This part carries a floor-mounted robot arm and takes in its cables. Datum: swing axis at floor level, x forward.

- Floor: eight M24 at (±354, ±276) and (±276, ±354); 25 mm guide pins at (315, 315) and (-315, -315).
- Top: gearbox carrier at z = 250, spigot 340 mm and 3 mm deep, twelve M16 from below on a 280 mm circle, 10 mm dowel at x = 140. Its oil drains at x = -103.
- Centre: 110 mm cable pipe, its 150 mm flange screwed on from below.
- Rear: connector plate 440 x 160 at x = -682, centre z = 125. Hands must reach the wiring behind it.
- Stop: a 58 mm pin, hanging to z = 250 at radius 372, must be stopped at the rear with 93 kN.
- Zero: with the swing axis at zero, an 8 mm pin passes down through the arm's turning frame into a reamed hole at (144, 283), 7 mm deep from z = 238.

Tipping moment is about 17 kNm at rest and 26 kNm at peak. Indoors, oil mist. Plan within 1,300 x 950 mm. 1,500 a year.

The base has to join a floor pattern, a gearbox and a wiring box in one stiff piece, so I cast it in ductile iron on one core and mill it from below, above and behind.

- With the arm over one foot, the opposite foot pulls at peak with 26 kNm / 0.89 m = 29 kN, about 15 kN for each of its two M24. The feet are 48 mm thick under the screws, and two ribs on each lead the load into the skirt.
- The skirt's wall is about 15 mm. The roof is 35 mm thick where the M16 clamp the gearbox.
- The stop lug rises to z = 290, so the pin overlaps it by 40 mm. It is 72 mm by 52 mm: 93 kN x 34 mm / 32 cm³ gives about 100 MPa at its root. A beam under the duct's roof carries that to both side walls.
- The rear box is open on top for a lid. Two 8 mm weep holes drain its floor.

The part in CadQuery (millimetres):

```python
"""Base. A ribbed skirt on four feet, with the connector box behind it."""

from math import atan2, cos, pi, radians, sin, sqrt, tan
import cadquery as cq

X, Y, Z = cq.Vector(1, 0, 0), cq.Vector(0, 1, 0), cq.Vector(0, 0, 1)
XY, XZ = cq.Plane.named("XY"), cq.Plane.named("XZ")
DRAFT = 1.5
STOCK = 4
LEAD_IN = 0.8
DOWEL = (10, 24)
GAUGE_D, GAUGE_DEPTH = 8, 7
GASKET_SET = 1.2
PITCH = {3: 0.5, 4: 0.7, 5: 0.8, 6: 1, 8: 1.25, 10: 1.5, 12: 1.75, 16: 2, 20: 1.5}
CLEARANCE = {3: 3.4, 4: 4.5, 5: 5.5, 6: 6.6, 8: 9, 10: 11, 12: 13.5, 16: 17.5}
HEAD = {3: 5.5, 4: 7, 5: 8.5, 6: 10, 8: 13, 10: 16, 12: 18, 16: 24}
CENTRE = ((0, 0),)


class Bolts:
    def __init__(self, on, spots, d, length, grip):
        self.on, self.spots, self.d, self.length, self.grip = on, spots, d, length, grip


class Cut:
    def __init__(self, name, kind, on, spots, d=0, depth=0):
        self.name, self.kind, self.on, self.spots, self.d, self.depth = name, kind, on, spots, d, depth


def polar(r, angle, about=(0, 0)):
    return about[0] + r * cos(radians(angle)), about[1] + r * sin(radians(angle))


def ring(d, count, start=0):
    return tuple(polar(d / 2, start + 360 * k / count) for k in range(count))


def grid(xs, ys):
    return tuple((x, y) for x in xs for y in ys)


def seat(at, out, along=None):
    """The plane of a face that looks toward out."""
    return cq.Plane(origin=at, xDir=along or (Y if abs(out.x) > 0.9 else X), normal=out)


def offset(on, by):
    """The plane that lies by further out."""
    return cq.Plane(origin=on.origin + on.zDir * by, xDir=on.xDir, normal=on.zDir)


def flipped(on, by=0):
    """The plane that lies by further out and looks back."""
    return cq.Plane(origin=on.origin + on.zDir * by, xDir=on.xDir, normal=on.zDir * -1)


def radial(angle, r=0, z=0):
    """The level plane at radius r whose x axis points outward at angle."""
    return seat((*polar(r, angle), z), Z, cq.Vector(*polar(1, angle), 0))


def corners(*points):
    """The circles of a polygon whose corners (x, y, r) are rounded."""
    spots = [cq.Vector(p[0], p[1], 0) for p in points]
    if sum(a.cross(b).z for a, b in zip(spots, spots[1:] + spots[:1])) < 0:
        return corners(*points[::-1])
    circles = []
    for k, point in enumerate(points):
        back, on = (spots[k - 1] - spots[k]).normalized(), (spots[(k + 1) % len(spots)] - spots[k]).normalized()
        r, turn = point[2] if len(point) > 2 else 0, on.cross(back).z
        centre = spots[k] + (back + on) * (r / abs(turn)) if r else spots[k]
        circles.append((centre.x, centre.y, r if turn > 0 else -r))
    return circles


def oblong(x0, x1, y0, y1, r=0):
    return corners((x0, y0, r), (x1, y0, r), (x1, y1, r), (x0, y1, r))


def belt(circles, inset=0):
    """The closed wire of an outline, moved inward by inset."""
    if len(circles) == 1:
        x, y, r = circles[0]
        return cq.Wire.makeCircle(r - inset, cq.Vector(x, y, 0), Z)
    normals, bends, edges = [], [], []
    for a, b in zip(circles, [*circles[1:], circles[0]]):
        way = cq.Vector(b[0] - a[0], b[1] - a[1], 0)
        lean = (a[2] - b[2]) / way.Length
        across = sqrt(1 - lean**2) if abs(lean) < 1 - 1e-9 else 0
        normals.append((way * lean + cq.Vector(way.y, -way.x, 0) * across).normalized())
    for k, (x, y, r) in enumerate(circles):
        first, last, centre, radius = normals[k - 1], normals[k], cq.Vector(x, y, 0), r - inset
        if inset and (radius <= 0 <= r or r < 0 <= radius):
            least = (r > 0) - (r < 0)
            centre, radius = centre + (first + last) * ((radius - least) / (1 + first.dot(last))), least
        sweep = atan2(first.cross(last).z, first.dot(last)) % (2 * pi if r >= 0 else -2 * pi)
        halfway = atan2(first.y, first.x) + sweep / 2
        bends.append([centre + n * radius for n in (first, cq.Vector(cos(halfway), sin(halfway), 0), last)])
    for bend, following in zip(bends, [*bends[1:], bends[0]]):
        if (bend[2] - bend[0]).Length > 1e-5:
            edges.append(cq.Edge.makeThreePointArc(*bend))
        if (following[0] - bend[2]).Length > 1e-5:
            edges.append(cq.Edge.makeLine(bend[2], following[0]))
    return cq.Wire.assembleEdges(edges)


def prism(circles, z0, z1, on=XY, inset=0):
    face = cq.Face.makeFromWires(belt(circles, inset))
    solid = cq.Solid.extrudeLinear(face, cq.Vector(0, 0, z1 - z0))
    return solid.moved(cq.Location(offset(on, z0)))


def pad(circles, z0, z1, edges=(0, 0), on=XY, inset=0, draft=DRAFT):
    """A lofted pad, drafted away from the plane "on"; edges are the radii round its two ends."""
    levels = [z0, 0, z1] if z0 < 0 < z1 else [z0, z1]
    wires = [belt(circles, inset + abs(z) * tan(radians(draft))).moved(cq.Location((0, 0, z))) for z in levels]
    solid = cq.Solid.makeLoft(wires, True)
    for end, radius in zip(("<Z", ">Z"), edges):
        if radius:
            solid = solid.fillet(radius, solid.faces(end).Edges())
    return solid.moved(cq.Location(on))


def turned(profile):
    """A solid of revolution from corners (radius, z, rounding)."""
    face = cq.Face.makeFromWires(belt(corners(*profile))).moved(cq.Location(XZ))
    return cq.Solid.revolve(face, 360, cq.Vector(0, 0, 0), Z)


def boss(d, z0, z1):
    """A round cast boss that narrows toward z1."""
    return turned([(0, z0), (d / 2 + abs(z1 - z0) * tan(radians(2 * DRAFT)), z0), (d / 2, z1), (0, z1)])


def blend(casting, radius, *solids):
    """Adds solids to the casting, with a fillet where they meet it."""
    joined = casting.union(cq.Workplane().add(list(solids)))
    seams = []
    for solid in solids:
        box, own_edges = solid.BoundingBox(), cq.Compound.makeCompound(solid.Edges())
        around = cq.selectors.BoxSelector((box.xmin, box.ymin, box.zmin), (box.xmax, box.ymax, box.zmax))
        for edge in joined.edges(around).vals():
            middle = cq.Vertex.makeVertex(*edge.positionAt(0.5).toTuple())
            if middle.distance(solid) < 0.01 and middle.distance(own_edges) > 0.001:
                seams.append(edge)
    return joined.newObject(seams).fillet(radius)


def each(spots, solid, on=XY):
    return [solid.moved(cq.Location(on) * cq.Location((*spot, 0))) for spot in spots]


def drilled_depth(cut):
    """How far the drill's full diameter goes before a tap or reamer."""
    return cut.depth + {"tap": 3 * PITCH.get(cut.d, 0), "ream": 2}.get(cut.kind, 0)


def drill_size(cut):
    return round(cut.d - {"tap": PITCH.get(cut.d, 0), "ream": 0.2}.get(cut.kind, 0) + 0.001, 1)


def removed(cut):
    """The metal that a machined feature takes away."""
    r, top, floor = cut.d / 2, STOCK + 2, -cut.depth
    if cut.kind == "face":
        return [prism(cut.spots, 0, top, cut.on, -2)]
    if cut.kind == "seat":
        profile = [(0, floor), (r, floor), (r, -LEAD_IN), (r + LEAD_IN + 0.2, 0.2), (0, 0.2)]
    elif cut.kind in ("bore", "spot"):
        profile = [(0, floor), (r, floor), (r, top), (0, top)]
    else:
        core, deep = drill_size(cut) / 2, -drilled_depth(cut)
        step = [(core, floor), (r, floor)] if core < r else []
        profile = [(0, deep - core * tan(radians(20))), (core, deep), *step, (r, 0.5), (0, 0.5)]
    return each(cut.spots, turned(profile), cut.on)


def machined(casting, cuts):
    for kinds in (("face",), ("seat", "bore", "spot"), ("drill", "tap", "ream")):
        tools = [tool for cut in cuts if cut.kind in kinds for tool in removed(cut)]
        casting = casting.cut(cq.Workplane().add(tools))
    return casting


def tapped(name, bolts):
    return Cut(name, "tap", bolts.on, bolts.spots, bolts.d, bolts.length - bolts.grip + 2 * PITCH[bolts.d])


def cleared(name, bolts):
    """Spot faces and clearance holes in the casting that the screws hold."""
    heads = offset(bolts.on, bolts.grip)
    return [Cut(f"{name} spot faces", "spot", heads, bolts.spots, HEAD[bolts.d] + 3, 0),
            Cut(name, "drill", heads, bolts.spots, CLEARANCE[bolts.d], bolts.grip + STOCK + 1)]


def disc(d):
    return [(0, 0, d / 2)]


GEARBOX_CARRIER, GEARBOX_SPOTS, GEARBOX_PIN = 340, ring(280, 12, 15), (140, 0)
OIL_HOLE_1 = (-103, 0)  # through the carrier, from the lowest point of gearbox 1
PIPE_SEAL_D = 110
BRACKET_THICK = 5
BRACKET_SPOTS = grid([-22], [-10, 10])
BASE_TOP, SKIRT_Z, SKIRT_R, NECK_R, SHOULDER_OF_SKIRT = 250, 15, 348, 262, 165
FOOT_R, FOOT_TIP, FOOT_HALF, FOOT_TOP, FOOT_PAD = 445, 530, 135, 50, [(0, -55, 42), (0, 55, 42)]
FEET = (45, 135, 225, 315)
FLOOR_HOLES = tuple(polar(55, angle + side, polar(FOOT_R, angle)) for angle in FEET for side in (-90, 90))  # for M24
BOX_REAR, BOX_FRONT, BOX_HALF, BOX_TOP, SHEET = -680, -445, 340, 242, 3
BOX = oblong(BOX_REAR, BOX_FRONT, -BOX_HALF, BOX_HALF, 24)
BOX_RIM = oblong(BOX_REAR + 5, BOX_FRONT - 5, 5 - BOX_HALF, BOX_HALF - 5, 19)
STOP_R = 372
STOP_LUG, STOP_LUG_TOP = oblong(-STOP_R - 36, -STOP_R + 36, -26, 26, 12), 290
STOP_BEAM, STOP_BEAM_Z = oblong(-STOP_R - 45, -STOP_R + 70, -260, 260, 10), 196  # under the duct's roof, from wall to wall
SKIRT = [(0, SKIRT_Z), (SKIRT_R, SKIRT_Z), (SKIRT_R - 5, SHOULDER_OF_SKIRT, 14), (NECK_R + 2, 226, 16), (NECK_R, BASE_TOP - 2, 5), (0, BASE_TOP - 2)]
SCALLOP = [(308, 0, 19), (380, 0, 24)]
SCALLOP_ANGLES = range(-135, 136, 18)
SOLE = corners((280, -FOOT_HALF, 5), (FOOT_R + 15, -FOOT_HALF, 30), (FOOT_TIP, -70, 30), (FOOT_TIP, 70, 30), (FOOT_R + 15, FOOT_HALF, 30),
               (280, FOOT_HALF, 5))
RIB = corners((270, 20), (FOOT_R + 20, 20), (FOOT_R + 20, FOOT_TOP - 8), (345, SHOULDER_OF_SKIRT - 4, 30), (270, SHOULDER_OF_SKIRT - 4))
DUCT = corners((-200, -150, 20), (-200, 150, 20), (-300, 190, 60), (-470, 312, 20), (-470, -312, 20), (-300, -190, 60))
BASE_ROOF = 35
BASE_CEILING = BASE_TOP - BASE_ROOF - STOCK
SKIRT_ROOM = [(0, 0), (314, 0), (314, 42), (332, 52, 8), (329, 148, 10), (280, 158, 10), (246, 230, 14), (185, 230, 8), (170, BASE_CEILING, 8),
              (51, BASE_CEILING), (51, BASE_TOP + 30), (0, BASE_TOP + 30)]
DUCT_ROOM = corners((-240, -120, 20), (-240, 120, 20), (-320, 180, 40), (-480, 290, 14), (-480, -290, 14), (-320, -180, 40))
DUCT_SUMP = corners((-352, -150, 14), (-352, 150, 14), (-478, 140, 14), (-478, -140, 14))
BASE_FACE = seat((0, 0, BASE_TOP), Z)
BASE_BOLTS = Bolts(flipped(BASE_FACE), GEARBOX_SPOTS, 16, 60, BASE_ROOF)
PIPE_FLANGE = 150
PIPE_BOLTS = Bolts(flipped(BASE_FACE, -BASE_BOLTS.grip), ring(132, 4, 45), 6, 16, 6)
BOTTOM_D = 672
BOTTOM_BOLTS = Bolts(seat((0, 0, SKIRT_Z + 5), Z * -1), ring(BOTTOM_D - 22, 8, 22.5), 6, 12, SHEET)
LID_BOLTS = Bolts(seat((0, 0, BOX_TOP), Z), grid([BOX_REAR + 12.5, BOX_FRONT - 12.5], range(-300, 301, 120))
                  + grid([(BOX_REAR + BOX_FRONT) / 2], [12.5 - BOX_HALF, BOX_HALF - 12.5]), 6, 12, SHEET)
PANEL, PANEL_WINDOW = oblong(-220, 220, -80, 80, 12), oblong(-195, 195, -55, 55, 15)
PANEL_BOLTS = Bolts(seat((BOX_REAR - 2, 0, 125), X * -1), grid([-205, -68, 68, 205], [-68, 68]), 6, 16, BRACKET_THICK + GASKET_SET)
BOX_FLOOR, BOX_UNDERSIDE, WEEP_HOLES = 12, seat((0, 0, SKIRT_Z), Z * -1), grid([BOX_REAR + 50], [-280, 280])
BASE_BRACKET = seat((BOX_FRONT - 42, -120, SKIRT_Z + BOX_FLOOR), Z, Y)  # the harness clamp stands under the lid, where a hand reaches it
BASE_EARTH, EARTH_LEDGE = seat((-560, 42 - BOX_HALF, 175), Z), oblong(-17, 17, -32, 17, 12)  # spot faced to bare iron, under the lid
OIL_DRAIN = seat((*OIL_HOLE_1, BASE_TOP - BASE_ROOF), Z * -1)  # a hose leads from here to the connector plate
BASE_LUG_ANGLES, BASE_LUG_TOP = (63, -99), 240  # for the zero hole, and for an added stop
ZERO_SEAT = radial(0, z=BASE_LUG_TOP - 2)
ZERO_1 = polar(318, BASE_LUG_ANGLES[0])
BASE_CUTS = [
    *[Cut("foot", "face", flipped(radial(foot, FOOT_R)), FOOT_PAD) for foot in FEET],
    Cut("guide pin holes", "ream", flipped(XY), ring(2 * FOOT_R, 2, 45), 25, FOOT_TOP + 1),
    Cut("bottom plate recess", "bore", offset(BOTTOM_BOLTS.on, 5), CENTRE, BOTTOM_D + 2, 5),
    tapped("bottom plate screws", BOTTOM_BOLTS),
    Cut("pipe flange seat", "bore", PIPE_BOLTS.on, CENTRE, PIPE_FLANGE + 4, 0),
    Cut("pipe seat", "seat", PIPE_BOLTS.on, CENTRE, PIPE_SEAL_D, BASE_BOLTS.grip + STOCK + 1),
    tapped("pipe screws", PIPE_BOLTS),
    *cleared("gearbox screws", BASE_BOLTS),
    Cut("oil plug spot face", "spot", OIL_DRAIN, CENTRE, 30, 0),
    Cut("oil plug thread", "tap", OIL_DRAIN, CENTRE, 20, 16),
    Cut("oil hole", "drill", OIL_DRAIN, CENTRE, 14, BASE_ROOF + 1),
    Cut("weep holes", "drill", BOX_UNDERSIDE, WEEP_HOLES, 8, BOX_FLOOR + 2),
    Cut("bracket screws", "tap", flipped(BASE_BRACKET, -BOX_FLOOR), BRACKET_SPOTS, 6, BOX_FLOOR + 2),
    Cut("gearbox face", "face", offset(BASE_FACE, 3), disc(380)),
    Cut("gearbox pilot", "seat", offset(BASE_FACE, 3), CENTRE, GEARBOX_CARRIER, 3),
    Cut("gearbox dowel", "ream", BASE_FACE, (GEARBOX_PIN,), DOWEL[0], DOWEL[1] / 2),
    Cut("zero hole spot face", "spot", ZERO_SEAT, (ZERO_1,), GAUGE_D + 6, 0),
    Cut("zero hole", "ream", ZERO_SEAT, (ZERO_1,), GAUGE_D, GAUGE_DEPTH),
    Cut("stop lug", "face", seat((0, 0, STOP_LUG_TOP), Z), STOP_LUG),
    Cut("box rim", "face", LID_BOLTS.on, BOX_RIM),
    tapped("cover screws", LID_BOLTS),
    Cut("earth stud spot face", "spot", BASE_EARTH, CENTRE, 19, 0),
    Cut("earth stud", "tap", BASE_EARTH, CENTRE, 6, 16),
    Cut("floor screw spot faces", "spot", seat((0, 0, FOOT_TOP - 2), Z), FLOOR_HOLES, 46, 0),
    Cut("floor screw holes", "drill", seat((0, 0, FOOT_TOP - 2), Z), FLOOR_HOLES, 25, FOOT_TOP),
    Cut("connector plate seat", "face", PANEL_BOLTS.on, PANEL),
    tapped("connector plate screws", PANEL_BOLTS),
]


def base_body():
    parting = offset(XY, SKIRT_Z)
    scallop = pad(SCALLOP, 0, 80, (4, 0), offset(XY, SHOULDER_OF_SKIRT + 8), draft=-3)
    body = (
        cq.Workplane(obj=turned(SKIRT))
        .cut(cq.Workplane().add([scallop.moved(cq.Location(radial(angle))) for angle in SCALLOP_ANGLES]))
        .union(boss(378, BASE_TOP - 5, BASE_TOP + 3 + STOCK))
    )
    slope = prism(RIB, -200, 200, XZ)
    webs = [pad(oblong(285, FOOT_R + 10, y - 14, y + 14, 8), 10, 160, on=parting).intersect(slope).clean()
            for y in (17 - FOOT_HALF, FOOT_HALF - 17)]
    for foot in FEET:
        body = body.union(pad(SOLE, 0, FOOT_TOP - SKIRT_Z, (0, 3), radial(foot, z=SKIRT_Z)))
        body = body.union(pad(FOOT_PAD, -SKIRT_Z - STOCK, 0, on=radial(foot, FOOT_R, SKIRT_Z)))
        body = blend(body, 3, *[web.moved(cq.Location(radial(foot))) for web in webs])
    body = body.union(pad(DUCT, 0, BOX_TOP - 6 - SKIRT_Z, (0, 10), parting))
    body = blend(body, 10, pad(BOX, 0, BOX_TOP + STOCK - SKIRT_Z, on=parting))
    body = body.union(prism(PANEL, -15, STOCK, PANEL_BOLTS.on))
    body = blend(body, 6, pad(STOP_LUG, 0, STOP_LUG_TOP + STOCK - 230, on=offset(XY, 230)))
    for angle in BASE_LUG_ANGLES:
        body = blend(body, 5, pad(oblong(275, 338, -36, 36, 12), 0, 85, (0, 6), radial(angle, z=BASE_LUG_TOP - 85), draft=3))
    return body


def base_room():
    return (
        cq.Workplane(obj=turned(SKIRT_ROOM))
        .union(pad(DUCT_ROOM, 55, BOX_TOP - 20, (8, 8), draft=0))
        .cut(pad(STOP_BEAM, STOP_BEAM_Z, BOX_TOP, (8, 0), draft=0))
        .union(pad(DUCT_SUMP, SKIRT_Z + 13, 70, (8, 0), draft=0))
        .union(pad(BOX, SKIRT_Z + BOX_FLOOR, BOX_TOP + 30, inset=20, draft=0))
        .cut(pad(EARTH_LEDGE, -26, 2, (5, 0), BASE_EARTH, draft=0))
        .union(prism(PANEL_WINDOW, -30, 30, PANEL_BOLTS.on))
    )


result = machined(base_body().cut(base_room()), BASE_CUTS)
```
